Fuses and circuit boards lie under the top of our pallet robot, outboard of its lifting beams. Design the cover plate for one side, usable left and right. It must come off with the beam in place.

From the robot's centre: the beam is centred at x = 186, 1,050 mm long and 128 mm wide, tapering over its last 155 mm to 80 mm at the tips. A middle hatch begins inboard of x = 190 beyond the tips.

The outer edge follows the covers below: x = 400 up to y = 374, then out to 428 from y = 402 to 534, then in to (236, 627). The covers end 0.5 mm beneath the plate.

The frame under it has M5 threads at (250, ±518), (327, ±416) and (367, ±82, ±250, ±416, ±516). Round caps of 46 mm stand on it at (312, ±335).

We need 120 a year.

Taking the beam off to change a fuse would be absurd, so the plate's inner edge follows the beam's outline with a 1 mm gap and lifts straight up past it.

It is flat 3 mm aluminium 5052-H32, laser-cut and powder coated. The laser follows the tapered edge as easily as a straight one, so the odd outline needs no tooling. Three millimetres keeps the plate stiff where its corners reach beyond the frame, and light enough for one person to lift.

The outer edge matches the covers, so the joint reads as one line. Since they end 0.5 mm lower, the plate rests on the frame and not on them.

Twelve 6 mm holes take the M5 screws with 0.5 mm of play each way. The two caps stay on the frame, so the plate has 49 mm holes that pass over them.

The outline is symmetrical end to end. Turned half round, the same plate fits the other side.

The model, in CadQuery:

```python
"""Deck. Lies outside a beam, and lifts off past it: to the boards and the fuses."""

import math
import cadquery as cq

HALF_L, HALF_W = 650, 428
NOSE_IN, NOSE_OUT, CORNER_Y, SIDE_Y = 190, 241, 560, 402  # the covers' corners in plan, at their widest
WAIST_X, WAIST_Y = 400, 374
LEAN = 23  # the covers' top edge is set in by this, except along the sides
DECK_T = 3
PAD_X = 345
CORNER_PAD_Y, END_PAD_Y = 466, 449
SIDE_PAD_SCREWS = [(22, y) for y in (-250, -82, 82, 250)]
CORNER_PAD_SCREWS = [(22, -50), (22, 50), (-18, 50)]
MIDDLE_PAD_SCREWS = [(0, -236), (0, 236)]
END_PAD_SCREWS = [(0, -69), (0, 69)]
DECK_SCREWS = [(x, y) for x in (-250, -95, 95, 250) for y in (-518, 518)] + [(-96, 0), (96, 0)]
CAP = (312, 335)
CAP_D = 46
BEAM_X = 186
BEAM_L = 1050
BEAM_W = 128
BEAM_TIP = 80
BEAM_TAPER = 155
DECK_GAP = 1


def four(*points):
    """Each point in all four quarters: near left, near right, far left, far right."""
    return [(sx * x, sy * y) for sy in (-1, 1) for sx in (-1, 1) for x, y in points]


SLANT = math.atan2(HALF_L - CORNER_Y, HALF_W - NOSE_OUT)


def corner_plan(end=0, side=0):
    """A corner cover in plan, from the nose to the waist, set in at the end and at the side."""
    return [(NOSE_IN + side, HALF_L - end), (NOSE_OUT - end * math.tan(SLANT / 2), HALF_L - end),
            (HALF_W - side, CORNER_Y - end / math.cos(SLANT) + side * math.tan(SLANT)), (HALF_W - side, SIDE_Y + side / 2), (WAIST_X - side, WAIST_Y + side / 2)]


def near(points):
    return [(x, -y) for x, y in points]


PAD_SCREWS = ([(s * (PAD_X + x), y) for s in (-1, 1) for x, y in SIDE_PAD_SCREWS] + four(*[(PAD_X + x, CORNER_PAD_Y - y) for x, y in CORNER_PAD_SCREWS])
              + MIDDLE_PAD_SCREWS + [(x, s * END_PAD_Y + y) for s in (-1, 1) for x, y in END_PAD_SCREWS])
BEAM_SLANT = math.atan2(BEAM_W - BEAM_TIP, 2 * BEAM_TAPER)


def beam_plan(inset=0):
    """A beam's tip and knee in plan, set in all round."""
    knee = inset * math.tan(BEAM_SLANT / 2)
    return [(BEAM_TIP / 2 - inset * math.tan(math.pi / 4 - BEAM_SLANT / 2), BEAM_L / 2 - inset), (BEAM_W / 2 - inset, BEAM_L / 2 - BEAM_TAPER - knee)]


tip, knee = [(BEAM_X + x, y) for x, y in beam_plan(-DECK_GAP)]
half = [knee, tip, (NOSE_IN, tip[1]), *corner_plan(LEAN)]
deck = (
    cq.Workplane("XY")
    .polyline(near(half) + half[::-1]).close()
    .extrude(DECK_T)
    .edges("|Z").fillet(3)
    .pushPoints([(x, y) for x, y in DECK_SCREWS + PAD_SCREWS if x > BEAM_X])
    .circle(6 / 2)
    .cutBlind(DECK_T)
    .pushPoints([CAP, *near([CAP])])
    .circle((CAP_D + 3) / 2)
    .cutBlind(DECK_T)
)

result = deck
```
